Closes the filling mouth of a drone's spray tank, in flight and on the road.
- The mouth is a neck with a 90 x 3 mm outside thread. The thread begins 17 mm below the neck's flat top, and a 98 mm flange lies 22 mm below that top.
- A foam ring, 75 mm inside, 90.6 mm outside and 2.4 mm thick, seals on the neck's top. It should be pressed to 1.6 mm.
- Air must enter as up to 3.4 litres a minute leave. A push-in valve does this; it needs a 6 mm hole through a 4 mm wall.
- It is opened many times a day with wet gloves and about 2 N m, without tools.
- It meets concentrated farm chemicals.
- Make 300 a year.

Wet gloves and no tools call for a large cap with something to hold. I make it 104 mm across and 22 mm high, with twelve flutes, each 3.5 mm deep, round the side. They start 6 mm above the lower edge, which leaves a whole ring there to stiffen the open end.

HDPE stands the chemicals. At this volume I turn the cap from stock and mill the flutes; a mould would need an unscrewing core.

The thread is 12 mm long, four full turns. Above it the bore widens to 91 mm for 6 mm, which clears the thread tool and houses the foam ring. With the ring pressed to 1.6 mm, the cap's edge stops 5.6 mm above the flange, so the ring always seats first.

The roof is 4 mm thick with a 6 mm hole in its centre, as the valve needs. At the flutes 3 mm of wall remains.

CAD program (build123d, mm):

```python
"""Filler cap."""

from build123d import *

NECK_D = 90
CAP_D, CAP_H, CAP_TOP, CAP_THREAD, VENT_D = 104, 22, 4, 12, 6
CAP_FLUTES, CAP_FLUTE_D, CAP_FLUTE_DEPTH, CAP_FLUTE_Z = 12, 18, 3.5, 6


def turned(profile, axis=Axis.Z):
    """A solid of revolution from a closed list of (diameter, place along the axis)."""
    with BuildPart() as solid:
        with BuildSketch(Plane.XZ):
            corners = [(d / 2, s) if axis == Axis.Z else (s, d / 2) for d, s in profile]
            with BuildLine():
                Polyline(*corners, close=True)
            make_face()
        revolve(axis=axis)
    return solid.part


CAP_OUTSIDE = [(CAP_D - 1, 0), (CAP_D, 0.5), (CAP_D, CAP_H - 2), (CAP_D - 4, CAP_H)]
CAP_ROOF = CAP_H - CAP_TOP

with BuildPart() as cap:
    add(turned(CAP_OUTSIDE + [(VENT_D, CAP_H), (VENT_D, CAP_ROOF), (NECK_D + 1, CAP_ROOF), (NECK_D + 1, CAP_THREAD), (NECK_D, CAP_THREAD), (NECK_D, 0)]))
    with BuildSketch(Plane.XY.offset(CAP_FLUTE_Z)):
        with PolarLocations((CAP_D + CAP_FLUTE_D) / 2 - CAP_FLUTE_DEPTH, CAP_FLUTES):
            Circle(CAP_FLUTE_D / 2)
    extrude(amount=CAP_H, mode=Mode.SUBTRACT)

result = cap.part
```
